This upright stands between two neighbouring doors of a walk-in cabinet. One door hangs on it, and the other shuts beside it.

- The door openings are 2,000 mm high and 40 mm apart. They reach from the cabinet's base up to a header. The sill is an angle on the base; its 30 mm upstand runs behind the upright's foot, which is welded to it there. Header and sill are mild steel.
- The doors lie flush with the upright's front. A sealing strip is welded on behind it, 30 mm back from the front.
- The door hangs on four bought hinges, 250 and 750 mm above and below mid-height. Each leaf takes one M5 screw, 12 mm in from the edge of the opening, and has two 4.3 mm pegs, 20 mm above and below the screw. The leaf reaches 19.5 mm in from that edge.
- Some doors hang on the left and some on the right.
- The door weighs about 30 kg and is up to 760 mm wide.
- It must stand a 150 N grab from any side.
- 100 a year, painted with the frame.

Width, depth and length follow from the openings and the sealing strip, so I use 40 x 30 mm hollow section, sawn to 2,000 mm. It is S235, which welds to header and sill.

The wall is 3 mm. It gives the M5 hinge screws nearly four turns of thread, and nobody can reach a nut inside the tube. Beside each thread are two 4.5 mm holes for the hinge's pegs. The pegs set the hinge upright and carry the door's weight, so one screw is enough. A jig places all twelve holes, 8 mm off the centre line.

The pattern is the same above and below mid-height. Turned end for end, one piece therefore serves left-hung and right-hung doors.

A grab at mid-height, with both ends only propped, gives 150 x 2 / 4 = 75 N·m. Across the 30 mm depth that is 75 / 3.2 cm³ = 23 MPa. The open door adds little: 300 N x 0.38 m / 1.5 m = 76 N at each outer hinge.

The part in CadQuery (millimetres):

```python
"""Hinge mullion."""

import cadquery as cq

WALL = 3
OPENING_H = 2000
MULLION = 40
REVEAL = 30
DOOR_GAP = 3
HINGE_SCREW, HINGE_PEG = 13.5, 20  # from the axis; above and below the screw
HINGE_Y = (-750, -250, 250, 750)


def hollow(w, depth, wall, length):
    """A hollow section whose outer face lies on z = 0."""
    centre = cq.Workplane("XY", origin=(0, 0, -depth / 2))
    outer = centre.box(w, length, depth).edges("|Y").fillet(1.5 * wall)
    inner = centre.box(w - 2 * wall, length, depth - 2 * wall).edges("|Y").fillet(0.5 * wall)
    return outer.cut(inner)


# One M5 screw and two locating pegs for each hinge leaf, at the right edge of the face
x = MULLION / 2 + DOOR_GAP / 2 - HINGE_SCREW
screws = [(x, y) for y in HINGE_Y]
pegs = [(x, y + s * HINGE_PEG) for y in HINGE_Y for s in (-1, 1)]

result = (
    hollow(MULLION, REVEAL, WALL, OPENING_H)
    .faces(">Z")
    .workplane(origin=(0, 0, 0))
    .pushPoints(screws)
    .hole(5, WALL + 2)
    .faces(">Z")
    .workplane(origin=(0, 0, 0))
    .pushPoints(pegs)
    .hole(4.5, WALL + 2)
)
```
